This part closes the back of the truck's upper body, across a battery bay and the cabinet on each side of it. 20 a year.

Widths are from the middle, heights from the floor. The bay lies between cabinet walls at ±1,020 and starts at 435. The cabinets reach out to ±1,290, with floors at 460 and the undersides of their tops at 1,214. The battery lid's lip hangs down to 1,185 between ±1,018, flush with the panel; people lift it there by hand.

A 120 mm fan sits inside each cabinet at ±1,170, 1,060 high, with two M4 threads on a diagonal, 105 apart each way. A charging plate mounts outside at -1,200, 780 high: its case behind is 90 × 110, and it has M8 threads on 130 × 100. Lead cells give off gas, so the bay needs 55 m³/h of air, and openings low and high. Two fans in the bay's front wall, 1,115 high, blow the air in over the cells, and it leaves through this panel. The cabinets need air too.

One flat sheet can do all of this, so it needs no bends: 4 mm S235, laser cut, and welded to the cabinet walls, floors and tops, which it also squares up.

The outline steps up from 435 to 460 over the cabinet floors. Between the cabinets the top edge stops at the lid's lip, at 1,185. A notch 140 wide and 30 deep there lets fingers get under the lip.

Vents are groups of seven slots, 84 × 7. The bay has six groups low, at 520, and six high, at 1,125. All twelve open about 485 cm², so the fans' 55 m³/h leaves at 0.3 m/s. By draught alone, at about 0.1 m/s in through the low six and out through the high six, only 9 m³/h would pass, so the fans must run while the battery charges. Each cabinet has one group at its fan and one lower down, at 600.

The charging plate's case passes a 92 × 112 opening, 1 mm clear all round, with four 9 mm holes for its screws. Each fan has two 4.5 holes.

CAD program (CadQuery, mm):

```python
"""Back panel, drawn flat as seen from outside: x runs across the truck from its middle, y up from the floor, z outward. Where names or comments say (y, z), they mean this x and y."""

import cadquery as cq

SKIRT_T = 4
DECK_T = 20
WEAR_T = 5
FRAME_Z = 435
DECK_Z = FRAME_Z + DECK_T + WEAR_T
CHARGE_AT, CHARGE_SCREWS = (-1200, 780), [(y, z) for y in (-65, 65) for z in (-50, 50)]  # (y, z) of the charging plate on the back panel
CHARGE_BOX = (45, 55, 44)
CABINET_Y = 1020
TOP_Z = 1220
TOP_T = 6
HOOD_Y = 1292
LID_HALF = 1018
LID_LIP = 1185
FINGER_NOTCH = (70, 30)
FAN_AT, FAN_SCREWS = (1170, 1060), [(-52.5, -52.5), (52.5, 52.5)]
BAY_VENTS = [(y, z) for y in (130, 330, 530) for z in (520, 1125)]


def mirrored(half):
    """An outline that is the same left and right, from its right half."""
    return half + [(-x, y) for x, y in reversed(half)]


def notch_corners(y):
    """Selects the upright edges of the finger notch at height y."""
    x = FINGER_NOTCH[0] + 1
    return cq.selectors.BoxSelector((-x, y - 1, -1), (x, y + 1, SKIRT_T + 1))


top = TOP_Z - TOP_T
notch_z = LID_LIP - FINGER_NOTCH[1]
half = [(CABINET_Y, FRAME_Z), (CABINET_Y, DECK_Z), (HOOD_Y - 2, DECK_Z), (HOOD_Y - 2, top), (LID_HALF + 1, top), (LID_HALF + 1, LID_LIP),
        (FINGER_NOTCH[0], LID_LIP), (FINGER_NOTCH[0], notch_z)]
panel = (
    cq.Workplane("XY")
    .polyline(mirrored(half)).close()
    .extrude(SKIRT_T)
    .edges("|Z").edges(notch_corners(LID_LIP)).fillet(5)
    .edges("|Z").edges(notch_corners(notch_z)).fillet(15)
)

(y, z), (w, h) = CHARGE_AT, CHARGE_BOX[:2]
charge_opening = (
    cq.Workplane("XY")
    .box(2 * (w + 1), 2 * (h + 1), SKIRT_T, centered=(True, True, False))
    .edges("|Z").fillet(4)
    .translate((y, z, 0))
)

fan_holes = [(s * FAN_AT[0] + u, FAN_AT[1] + v) for s in (-1, 1) for u, v in FAN_SCREWS]
charge_holes = [(y + u, z + v) for u, v in CHARGE_SCREWS]
vent_slots = [(s * y, z + 14 * i) for s in (-1, 1) for y, z in (FAN_AT, (FAN_AT[0], 600), *BAY_VENTS) for i in range(-3, 4)]

result = (
    panel.cut(charge_opening)
    .faces(">Z").workplane(origin=(0, 0, SKIRT_T))
    .pushPoints(fan_holes).circle(4.5 / 2).cutThruAll()
    .pushPoints(charge_holes).circle(9 / 2).cutThruAll()
    .pushPoints(vent_slots).slot2D(84, 7).cutThruAll()
)
```
